Each label module has two winders for waste web, and both use this shaft; that makes 120 a year. Measure everything from the front face of the front bearing.

- Backward: two 6801 bearings (bore 12) with a spacer between them, 24 mm in all. Then a 1 mm shim and a slip clutch, bore 8, 27 mm long. Its M3 set screw lies 3 mm from one end; on one winder the clutch is fitted the other way round.
- Forward: a roller with a 14.5 mm bore that begins 1.7 mm ahead and ends blind at 41.7. Its M5 set screw lies 12.7 mm ahead.

The clutch passes 0.15 N m. The worst load is a hand pulling a stuck roll sideways, 50 N at the roller's nose, 94 mm ahead. The shim must press on the rear bearing's inner ring. Rollers come off for cleaning. Paper dust, no lubrication.

Three neighbours want three diameters, so I step the shaft down toward the back and everything goes on in order: 14.46 mm for the roller, 12.005 for the bearings, 7.98 for the clutch. The first step is the shoulder for the front inner ring. The bearing seat ends 0.1 mm short of the stack, so the shim meets the ring and not the shaft.

The hand load bends the 12 mm seat with 50 x 94 = 4,700 N mm, or 28 MPa, which is little for stainless 303. It needs no coating that a roller would scrape off.

The set screws get flats, so their burrs don't jam the roller or clutch in the bore. The roller's is 10 mm long and about 1 mm deep. The clutch's runs along nearly the whole tail, because its screw lands at either end; one shaft then serves both winders. It is 92 mm long, turned from both ends in a collet.

CAD program (build123d, mm):

```python
"""Winder shaft."""

from build123d import *

PLATE = 12.7
LEAD_IN = 0.4
PLAY = 0.04
FLOAT = 0.1
RACE_GRIP = 0.005
CARTRIDGE_LENGTH = 20
CARTRIDGE_FLANGE = 4
SHAFT_D, SHOULDER_D, SHAFT_FLAT, JOURNAL_D = 12, 14.5, 1, 8
MANDREL_Y = -1
MANDREL_SCREW = 19
WINDER_SEAT = 40
CLUTCH_SLEEVE, CLUTCH_CUP, CLUTCH_NUT, CLUTCH_HUB, SHIM = (12, 12), (26, 7), (22, 2), (18, 6), (14, 1)  # diameters and lengths of the slip clutches
CLUTCH_LENGTH = CLUTCH_SLEEVE[1] + CLUTCH_CUP[1] + CLUTCH_NUT[1] + CLUTCH_HUB[1]
SMALL_FLAT = 0.5


def section(*corners):
    """Half the section of a round piece, from corners (diameter, z)."""
    return Face(Wire.make_polygon([(d / 2, 0, z) for d, z in corners]))


def stepped(start, *steps, bore=0, edge=LEAD_IN):
    """Half the section of a shaft or sleeve from z = start upward: steps of (diameter, length) or (diameter, length, lead-in), chamfered at its ends."""
    corners, z = [], start
    for d, length, *lead in steps:
        corners += [(d - 2 * lead[0], z), (d, z + lead[0])] if lead else [(d, z)]
        corners += [(d, z + length)]
        z += length
    first, last = steps[0][0], steps[-1][0]
    outside = [(first - 2 * edge, start), (first, start + edge), *corners[1:-1], (last, z - edge), (last - 2 * edge, z)]
    inside = [(bore + 2 * edge, z), (bore, z - edge), (bore, start + edge), (bore + 2 * edge, start)] if bore else [(0, z), (0, start)]
    return section(*outside, *inside)


def flat(d, depth, z, length):
    """A flat for a set screw, on the +y side of a shaft."""
    with Locations((0, d / 2 - depth, z)):
        Box(d, d, length, align=(Align.CENTER, Align.MIN, Align.CENTER), mode=Mode.SUBTRACT)


BEARING_SPAN = CARTRIDGE_LENGTH + CARTRIDGE_FLANGE
WINDER_SHOULDER_Y = PLATE - CARTRIDGE_LENGTH

tail = SHIM[1] + CLUTCH_LENGTH + FLOAT
with BuildPart() as shaft:
    revolve(stepped(FLOAT - BEARING_SPAN - tail, (JOURNAL_D - PLAY / 2, tail), (SHAFT_D + RACE_GRIP, BEARING_SPAN - FLOAT, LEAD_IN),
                    (SHOULDER_D - PLAY, WINDER_SEAT)), Axis.Z)
    flat(SHOULDER_D, SHAFT_FLAT, WINDER_SHOULDER_Y - MANDREL_Y + MANDREL_SCREW, 10)
    flat(JOURNAL_D, SMALL_FLAT, -BEARING_SPAN - SHIM[1] - CLUTCH_LENGTH / 2 - 1, CLUTCH_LENGTH + 1.6)

result = shaft.part
```
